Design the receiver of a disposable vacuum filter: it collects 1000 mL of filtrate at 0.6 bar below room pressure, must survive 0.93 bar, and then stores the liquid, so it needs a clear wall, a scale in 50 mL steps and a hold for one gloved hand against 2 N·m. Measured down from its rim, a Ø45 × 4 mm (GL45) thread must run from 3.5 to 16 mm; a flat gasket of Ø36.6 to Ø42.6 seals on the rim, a storage cap's Ø39.4 bead seals in a Ø39 bore 3 to 3.5 mm down, and that cap's skirt ends at 23.6 mm, while the filter's Ø80 skirt ends at 28.9 mm. It may be 195 mm tall, is gamma sterilised, and 300,000 are made a year in a shop whose blow moulds have two halves, no base plug and one even wall.

The load is vacuum on every wall, so flat areas matter most. Medical polystyrene is clear, stiff and stands gamma, and blowing suits a narrow neck at this volume.

The wall is 2.8 mm. Two grip flats, 5.5 mm deep and about 50 mm wide, see 0.093 × 50² / (2 × 2.8²) = 15 MPa at 0.93 bar. They face the draw, and the two scales lie on the parting line between them.

A domed floor would lock in the halves, so the floor is a 7 mm vault along the draw between two standing lands, with an 8 mm heel round. The heel is where a blown wall thins, and needs a vacuum test.

The body tapers from Ø122 to Ø109 and holds a litre just below the shoulder. A blown bore is too rough for the cap's bead, so a cutter opens the mouth to Ø39 and chamfers it 0.3 mm. That leaves a flat rim 1.2 mm wide. A Ø48 neck ring sits 1.9 mm below the cap's skirt.

The part in FreeCAD (millimetres):

```python
"""Bottle, standing on z = 0; its rim, from which the brief measures down, is at z = 163."""

import FreeCAD as App
import Part
from FreeCAD import Vector
from math import acos, degrees, pi, sin, sqrt, tan

NOMINAL_ML = 1000
THREAD_R = 45 / 2
THREAD_START, THREAD_END = 3.5, 16
BOTTLE_H, BOTTLE_WALL = 163, 2.8
BASE_R, SHOULDER_R, SHOULDER_Z, NECK_R, NECK_Z = 61.5, 54.5, 116, 21, 131.5
HEEL_ROUND, SHOULDER_ROUND, NECK_ROUND = 8, 6, 4
VAULT_R, VAULT_H, VAULT_ROUND = 55, 7, 12  # a vault along the draw in place of a dome, as the blow mould has no base plug
FLOOR_PAD_R, FLOOR_PAD_Z = 9, VAULT_H - 1
FLAT_DEPTH, FLAT_TOP, FLAT_RUNOUT_R, FLAT_ROUND = 5.5, 78, 29, 10
RING_R, RING_Z, RING_H = 24, 135.5, 2
MOUTH_R, MOUTH_EDGE = 19.5, 0.3  # a smooth bore for the cap's plug, sized after blowing
TICK_LONG, TICK_SHORT, TICK_W, BOTTLE_TICK_H = 16, 9, 1.6, 0.4
DIMPLE_R = 3.5
DIMPLE_H = 0.3

ORIGIN, X, Z = Vector(0, 0, 0), Vector(1, 0, 0), Vector(0, 0, 1)


def section(*points):
    """A closed outline of (radius, height) points, to revolve; a third number rounds that corner."""
    corners = [Vector(point[0], 0, point[1]) for point in points]
    bends = []
    for i, corner in enumerate(corners):
        if len(points[i]) > 2:
            radius = points[i][2]
            back = (corners[i - 1] - corner).normalize()
            on = (corners[(i + 1) % len(corners)] - corner).normalize()
            half = back.getAngle(on) / 2
            middle = corner + (back + on).normalize() * (radius / sin(half) - radius)
            bends.append((corner + back * (radius / tan(half)), middle, corner + on * (radius / tan(half))))
        else:
            bends.append((corner,))
    edges = []
    for i, bend in enumerate(bends):
        edges.append(Part.LineSegment(bends[i - 1][-1], bend[0]).toShape())
        if len(bend) > 1:
            edges.append(Part.Arc(*bend).toShape())
    return Part.Face(Part.Wire(edges))


def shrunk(points, inset):
    """The (radius, height) corners of an anticlockwise outline, with all its sides moved inwards."""
    moved = []
    for i, (r, z) in enumerate(points):
        (r0, z0), (r1, z1) = points[i - 1], points[(i + 1) % len(points)]
        before = Vector(z0 - z, 0, r - r0).normalize()
        after = Vector(z - z1, 0, r1 - r).normalize()
        shift = (before + after) * (inset / (1 + before.dot(after)))
        moved.append((r + shift.x, z + shift.z))
    return moved


def rod(*points):
    """A round bar along Z, through (radius, distance) points."""
    return section((0, points[0][1]), *points, (0, points[-1][1])).revolve(ORIGIN, Z, 360)


def level(ml, area, floor):
    """The height to which ml fills a vessel whose inside section is area(z)."""
    z, room, step = floor, ml * 1000, 0.05
    while room > 0:
        z, room = z + step, room - area(z) * step
    return z


def tick(radius, z, length, height):
    """A scale mark on the wall radius(z), centred on +X; it is engraved in the mould, and so stands proud."""
    low, high, angle = z - TICK_W / 2, z + TICK_W / 2, degrees(length / radius(z))
    mark = section((radius(low) - 0.3, low), (radius(z) + height, z - TICK_W / 6), (radius(z) + height, z + TICK_W / 6),
                   (radius(high) - 0.3, high)).revolve(ORIGIN, Z, angle)
    return mark.rotated(ORIGIN, Z, -angle / 2)


def bottle_r(z):
    return BASE_R + (SHOULDER_R - BASE_R) * z / SHOULDER_Z


def bottle_area(z):
    """The inside section: a circle less the two grip flats."""
    r = bottle_r(z) - BOTTLE_WALL
    half = acos(1 - max(FLAT_DEPTH - max(z - FLAT_TOP, 0) ** 2 / (2 * FLAT_RUNOUT_R), 0) / r)
    return r * r * (pi - 2 * half + sin(2 * half))


def bottle_form(inset):
    """The bottle as a solid with a plain neck, inset from its outside."""
    # The outline starts at -inset, so that its inner side comes to lie on the axis
    bottom, base, shoulder, neck, mouth, top = shrunk(
        [(-inset, 0), (BASE_R, 0), (SHOULDER_R, SHOULDER_Z), (NECK_R, NECK_Z), (NECK_R, BOTTLE_H + inset), (-inset, BOTTLE_H + inset)], inset)
    form = section(bottom, base, (*shoulder, SHOULDER_ROUND - inset), (*neck, NECK_ROUND + inset), mouth, top).revolve(ORIGIN, Z, 360)

    # Two grip flats, parallel to the wall, which run out in an arch
    foot, head = [Vector(-BASE_R, bottle_r(z) - FLAT_DEPTH - inset, z) for z in (-1, FLAT_TOP)]
    along = (head - foot).normalize()
    spoke = Vector(0, -along.z, along.y) * (FLAT_RUNOUT_R + inset)
    middle, end = [head - spoke + App.Rotation(X, -angle).multVec(spoke) for angle in (30, 60)]
    edges = [Part.LineSegment(foot, head).toShape(), Part.Arc(head, middle, end).toShape()]
    edges += Part.makePolygon([end, Vector(-BASE_R, end.y, -1), foot]).Edges
    grip = Part.Face(Part.Wire(edges)).extrude(X * (2 * BASE_R))
    form = form.cut([grip, grip.rotated(ORIGIN, Z, 180)])
    rims = [e for e in form.Edges
            if e.CenterOfMass.z > HEEL_ROUND and abs(e.CenterOfMass.y) > 1 and e.BoundBox.ZLength > 1]
    form = form.makeFillet(FLAT_ROUND - inset, rims)

    # Arched floor between two standing lands, and the heel all round it
    arch_r, corner_r = VAULT_R + inset, VAULT_ROUND - inset
    rise = VAULT_R - VAULT_H + VAULT_ROUND
    run = sqrt((arch_r + corner_r) ** 2 - rise ** 2)
    centre = Vector(run, -BASE_R, VAULT_ROUND)
    inward = Vector(-run, 0, -rise).normalize()
    right = [centre - Z * corner_r, centre + (inward - Z).normalize() * corner_r, centre + inward * corner_r]
    left = [Vector(-p.x, p.y, p.z) for p in right]
    side = 1.5 * BASE_R
    edges = [Part.Arc(*left).toShape(),
             Part.Arc(left[2], Vector(0, -BASE_R, VAULT_H + inset), right[2]).toShape(),
             Part.Arc(right[2], right[1], right[0]).toShape()]
    edges += Part.makePolygon([right[0], Vector(side, -BASE_R, inset), Vector(side, -BASE_R, -VAULT_R),
                               Vector(-side, -BASE_R, -VAULT_R), Vector(-side, -BASE_R, inset), left[0]]).Edges
    form = form.cut(Part.Face(Part.Wire(edges)).extrude(Vector(0, 2 * BASE_R, 0)))
    walls = [f for f in form.Faces if f.CenterOfMass.z > 2 * VAULT_H]
    heel = [e for f in walls for e in f.Edges if e.CenterOfMass.z < 2 * VAULT_H]
    form = form.makeFillet(HEEL_ROUND - inset, heel)

    # Round pad in the floor's middle, with the gate mark
    pad = rod((DIMPLE_R - 1, FLOOR_PAD_Z - DIMPLE_H), (DIMPLE_R, FLOOR_PAD_Z), (FLOOR_PAD_R - 2, FLOOR_PAD_Z), (FLOOR_PAD_R + 4, VAULT_H + 0.5))
    form = form.fuse(pad.translated(Z * inset))
    return form.rotated(ORIGIN, Z, 90)


def bottle_outside():
    """The form with thread band, neck ring and two scales in steps of 50 mL."""
    top, low = BOTTLE_H - THREAD_START, BOTTLE_H - THREAD_END
    marks = [tick(bottle_r, level(ml, bottle_area, BOTTLE_WALL + 0.4 * VAULT_H), TICK_SHORT if ml % 100 else TICK_LONG, BOTTLE_TICK_H) for ml in range(100, NOMINAL_ML + 1, 50)]
    band = rod((NECK_R, low - 1), (THREAD_R, low), (THREAD_R, top), (NECK_R, top + 1))
    ring = Part.makeCylinder(RING_R, RING_H, Vector(0, 0, RING_Z))
    scales = [mark.rotated(ORIGIN, Z, angle) for angle in (90, 270) for mark in marks]
    return bottle_form(0).multiFuse([band, ring] + scales).removeSplitter()


low = BOTTLE_H - THREAD_END
bore = rod((NECK_R - BOTTLE_WALL, low - 1), (MOUTH_R, low + 1), (MOUTH_R, BOTTLE_H - MOUTH_EDGE), (MOUTH_R + MOUTH_EDGE, BOTTLE_H))
bottle = bottle_outside().cut(bottle_form(BOTTLE_WALL)).cut(bore)

result = bottle
Part.show(result)
```
